On the flat top of a sprue picker's painted steel cover, 250 mm wide between its rounded shoulders, a plate shows the machine's ratings and must stay legible for years in a moulding hall with plastic dust and wiping cloths. The cover offers four M3 threads at the corners of a 71 × 63 mm rectangle, for button-head screws with heads 5.7 mm across. There is no load; 300 plates are needed each year.

Legibility through years of wiping is the main demand, so the plate is anodised aluminium 5052-H32, with a dark surface that is part of the metal and not a paint film. A blank plate would show no ratings at all, so the top is laser-marked after anodising with the machine's ratings, among them 230 V, 0.5 A and air at 4 to 6 bar, in letters at least 3 mm high. The laser bleaches the dye within the oxide layer, so there is no ink to wipe off. The lettering keeps to the middle 60 × 50 mm, clear of the screw heads, which leave 65 × 57 mm between them.

It is laser-cut from 1.5 mm sheet, flat, with no bends. The size follows from the screws: 4.5 mm from each hole's centre to the edges gives 80 × 72 mm. The 5.7 mm heads then lie fully on the plate, with about 1.6 mm to spare. The holes are 3.4 mm, normal clearance for M3, which takes up small errors in the cover's threads. Corners have 2 mm radii so that they do not catch a cloth.

The part in OpenSCAD (millimetres):

```openscad
// Rating plate.

$fn = 96;

PLATE_L = 80;
PLATE_W = 72;
PLATE_T = 1.5;
CORNER_R = 2;
SCREW_HOLE_D = 3.4;  // M3 clearance
eps = 0.01;

// Four places about the origin.
module four_corners(length, width) {
    for (sx = [-1, 1], sy = [-1, 1])
        translate([sx * length / 2, sy * width / 2])
            children();
}

// The ratings are laser-marked on top after anodising, within the middle 60 x 50
difference() {
    linear_extrude(PLATE_T)
        offset(r = CORNER_R)
            square([PLATE_L - 2 * CORNER_R, PLATE_W - 2 * CORNER_R], center = true);

    four_corners(PLATE_L - 9, PLATE_W - 9)
        translate([0, 0, -eps])
            cylinder(d = SCREW_HOLE_D, h = PLATE_T + 2 * eps);
}
```
